To slide sideways off a step, a pool robot sends its pump's water out through one flank. This part leads that water from the pump housing to the louvres. There is one on each side, 80,000 a year, and one design should serve both. Here x runs outward from the pump's axis and z up from the floor, in mm.

- Pump housing: a window 38 wide, z 143 to 176. Outside it, at x 45, is a vertical groove 3.8 wide and 52 long, open at the top (z 179) and narrowing by 0.55° a side down to z 137. Between its outer lips is a gap about 44 wide.
- Louvres: behind a flat sloping seat where x = z + 42.6, from z 93 to 119 and 46 wide.
- The jet should push with about 3.5 N; through the louvres' slots, some 400 mm² in all, that takes about 4.4 kPa in the duct.
- It goes in from above, before the hull is closed.

With only about 4.4 kPa inside, the duct needs neither a seal nor screws. A flange that wedges into the tapered groove holds it. The flange is 0.03 mm oversize on each side, so it grips on all four sides when it is pushed down.

The passage is straight and falls outward at 25°, which links window and louvres without a bend. It starts at about 37.7 × 24.7 mm and narrows to 35.5 × 22.5 mm over 115 mm. That taper is also the draft: the core pulls out along the bore, and the tool parts in the flange. The walls are 2.5 mm ABS, and the outside, about 43 mm wide, passes between the groove's lips.

The outer end is cut at 45°, parallel to the louvres' seat and 0.2 mm short of it, so the wedge can seat first. Everything is symmetrical about the duct's vertical middle plane, so the same piece, turned half round, fits the other side.

The part in FreeCAD (millimetres):

```python
"""Jet duct, in its own frame: the origin is on the pump's axis at the brief's z 176; z runs outward and down along the passage, x across it, and y up, square to both."""

import math
import FreeCAD as App
import Part
from FreeCAD import Vector

JET_WALL = 42.6
PUMP = (0, 62)
SHROUD_Z = (116, 179)
JET = (38, 25)
JET_Z = 176
JET_DROP = 25
SEAT_X, SEAT_Z, SEAT_WIDTH = 45, 137, 52  # the wedge grooves that hold the jet ducts


def lean(height, draft):
    return abs(height) * math.tan(math.radians(draft))


def oblong(size, z, radius=0, grow=0):
    """A rectangle's outline at z, moved outward by grow."""
    x, y = size[0] / 2 + grow, size[1] / 2 + grow
    if not radius:
        return Part.makePolygon([Vector(x, -y, z), Vector(x, y, z), Vector(-x, y, z), Vector(-x, -y, z), Vector(x, -y, z)])
    radius += grow
    arcs = [
        Part.makeCircle(radius, Vector(s * (x - radius), t * (y - radius), z), Vector(0, 0, 1), angle, angle + 90)
        for s, t, angle in ((1, -1, 270), (1, 1, 0), (-1, 1, 90), (-1, -1, 180))
    ]
    edges = []
    for before, arc in zip(arcs[-1:] + arcs, arcs):
        edges += [Part.makeLine(before.Vertexes[-1].Point, arc.Vertexes[0].Point), arc]
    return Part.Wire(edges)


def pad(size, start, end, radius=0, draft=0.55, grow=0):
    """A rib, block or pocket of that size at start, narrowing toward end."""
    return Part.makeLoft([oblong(size, start, radius, grow), oblong(size, end, radius, grow - lean(end - start, draft))], True, True)


def jet_frame():
    """On the left jet's axis, z outward and y up."""
    c, s = math.cos(math.radians(JET_DROP)), math.sin(math.radians(JET_DROP))
    return App.Placement(Vector(0, PUMP[1], JET_Z), App.Rotation(Vector(0, 1, 0), Vector(s, 0, c), Vector(c, 0, -s), "ZXY"))


def jet_groove(grow=0):
    return pad((3.8, SEAT_WIDTH), SHROUD_Z[1], SEAT_Z, grow=grow).translated(Vector(SEAT_X, PUMP[1], 0))


def jet_tube(grow):
    """The left duct in its own frame, between its flange and the louvres."""
    x, top, y = SEAT_X - 0.8, 220, PUMP[1] - 40
    wall = JET_WALL - 0.2 * math.sqrt(2)  # the louvres' 45 degree plane crosses z 0 here
    limits = Part.Face(Part.makePolygon([
        Vector(x, y, x - wall),
        Vector(top + wall, y, top),
        Vector(x, y, top),
        Vector(x, y, x - wall),
    ])).extrude(Vector(0, 80, 0))
    tube = pad(JET, 35, 190, radius=3, grow=grow)
    return tube.common(limits.transformed(to_local))


to_local = jet_frame().inverse().toMatrix()

# flange, which wedges on all four sides
flange = jet_groove(0.03).transformed(to_local).common(
    Part.makeBox(SEAT_WIDTH + 1, 36.6, 60, Vector(-(SEAT_WIDTH + 1) / 2, 2.6 - 36.6 / 2, 20))
)
duct = flange.fuse(jet_tube(2.5)).removeSplitter()
duct = duct.cut(pad(JET, 35, 190, radius=3))

result = duct
Part.show(result)
```
